Design the rear cover of a robot joint that works in spatter, grinding dust and water jets (IP66). Taking the housing's rear face as datum, the housing is 84 mm across with a 77 mm bore, widened at the mouth to 78.5 mm for a depth of 1.35 mm, where an O-ring of 77 x 1 mm lies. Four hexagon posts, 5 mm across flats with M2.5 threads, stand on a 69 mm circle at 45° to the joint's side port, and their tops are 8.4 mm above the datum. A circuit board 74.4 mm across lies below them, its top 1.4 mm above the datum, and the room over it must stay free up to the post tops. The cover takes knocks and leaning hands but no working load. It comes off for service, and 900 are needed a year.

What has to be exact here is round, so the cap is turned from a 6061-T6 slug, and only the top and the screw holes are milled. A lip 76.9 mm across and 1 mm thick reaches 2.5 mm into the bore. Between it and the widened mouth 0.8 mm is left for the 1 mm cord, a squeeze of a fifth.

The roof rests on the four posts, and the rim stays 0.3 mm off the housing. If both touched, the screws would bend the roof to close whatever gap the tolerances left. The roof is 2.4 mm thick, enough to sink an M2.5 countersunk head of about 1.6 mm. The screw holes lead inside, so the screws are set in medium threadlocker, which seals thread and head and is renewed each time the cap comes off. Inside, the cap is 74.9 mm across, just clear of the posts' corners and 0.25 mm clear of the board all round. The outer edge tapers, and an 8 mm radius eases the taper into the side. Where the taper meets the top, at 80 mm diameter, a plain edge would be a sharp corner of 108°, just where a hand or sleeve meets it. So a 2 mm radius is turned there all round; it takes 1.4 of the 2.7 mm outside the screw heads. A rib 2 mm high and 22 mm wide at its crest runs across the top, square to the side port and clear of the screws. Carried out to the taper, it would have sharp corners at its ends too, so it ends round at 76 mm diameter, inside the turned radius, and its crest has a 2 mm radius as well.

The part in CadQuery (millimetres):

```python
"""Large cap. Stands on its four posts; its lip seals in the housing's O-ring.
z = 0 is the side port's axis; the housing's rear face, the brief's datum, lies at z = 49."""

import cadquery as cq

EDGE = 0.5  # lead-in chamfer
FINE = 0.3  # chamfer on thin walls
RELIEF = 0.3  # left open beside a face that is clamped, so that only that face bears
CLEAR = {2: 2.4, 2.5: 2.9, 3: 3.4, 4: 4.5, 5: 5.5, 6: 6.6}
CONE = 2.24  # head of ISO 10642, in thread diameters
RUNNING_GAP = 0.5  # between a front ring and the next link

SEAL = 4  # width of both lip seals
GEAR_RECESS, BALL_LIP = 0.6, 1  # in the middle wall
COIL_GAP = (1, 1.3)  # room at the front end winding, and at the rear one, which faces the tips of the brake's screws
MAGNET_OVER = (0.4, 1.6)  # magnets beyond the stack, front and rear
COIL_GROOVE = 3  # depth of the groove for the front end winding in the middle wall
WAVE_SPRING = 0.7  # fitted height
BOARD = 1.2
CAP_LIP = (1, 2.5)  # thickness, length
POSTS = 4

od, front, z_back = 84, 50, 49
cap_t, cap_taper, cap_round, rib, post_circle, cap_screw = 2.4, (2, 6), 2, (22, 2), 69, 2.5
rear_bore = 77
roller_w, clamp_t = 10, 2.5
spline_w, cup_length = 7.5, 21.3
ball_w = 7
stack, coil = 16, 4.5
board_post, cap_post = 16, 7

# Places along the joint's axis. z = 0 is the side port's axis, the output faces -z, the port +x.
z_nose = -front + RUNNING_GAP
z_roller = z_nose + SEAL + EDGE
z_clamp = z_roller + roller_w
z_cup = z_clamp + clamp_t
z_spline = z_cup + cup_length
z_wall = z_spline + spline_w
z_front_ball = z_wall + GEAR_RECESS + BALL_LIP
z_floor = z_front_ball + ball_w
z_groove = z_floor - COIL_GROOVE
z_stack = z_groove + COIL_GAP[0] + coil
z_rear_ball = z_stack + stack + MAGNET_OVER[1] + EDGE
z_brake = z_rear_ball + ball_w + WAVE_SPRING
z_board = z_brake + board_post
z_deck = z_board + BOARD
z_roof = z_deck + cap_post
z_top = z_roof + cap_t

r, bore, (lean, drop) = od / 2, rear_bore / 2 - 0.05, cap_taper
z_rim, z_lip, z_bend = z_back + RELIEF, z_back - CAP_LIP[1], z_top - drop

cap = (
    cq.Workplane("XZ")
    .polyline([
        (0, z_top), (r - lean, z_top), (r, z_bend),
        (r, z_rim + FINE), (r - FINE, z_rim), (bore, z_rim),
        (bore, z_lip + FINE), (bore - FINE, z_lip), (bore - CAP_LIP[0], z_lip),
        (bore - CAP_LIP[0], z_roof), (0, z_roof),
    ])
    .close()
    .revolve(360, (0, 0, 0), (0, 1, 0))
    .edges(cq.selectors.BoxSelector((-1, -1, z_bend - 0.1), (1, 1, z_bend + 0.1)))
    .fillet(4 * cap_round)
    .edges(">Z")
    .fillet(cap_round)
)

# Its round ends stop inside the rim's radius, so that none of its outer edges stays sharp.
foot = rib[0] / 2 + rib[1]
reach = od / 2 - cap_taper[0] - cap_round - foot  # from the cap's axis to the middle of each round end
cap_rib = (
    cq.Workplane("XY", origin=(0, 0, z_top))
    .slot2D(2 * (reach + foot), 2 * foot, 90)
    .extrude(rib[1], taper=45)
    .faces(">Z")
    .edges()
    .fillet(cap_round)
)

result = (
    cap.union(cap_rib)  # the rib stands square to the side port
    .copyWorkplane(cq.Workplane("XY", origin=(0, 0, z_top)))
    .polarArray(post_circle / 2, 180 / POSTS, 360, POSTS)
    .cskHole(CLEAR[cap_screw], CONE * cap_screw, 90)
)
```
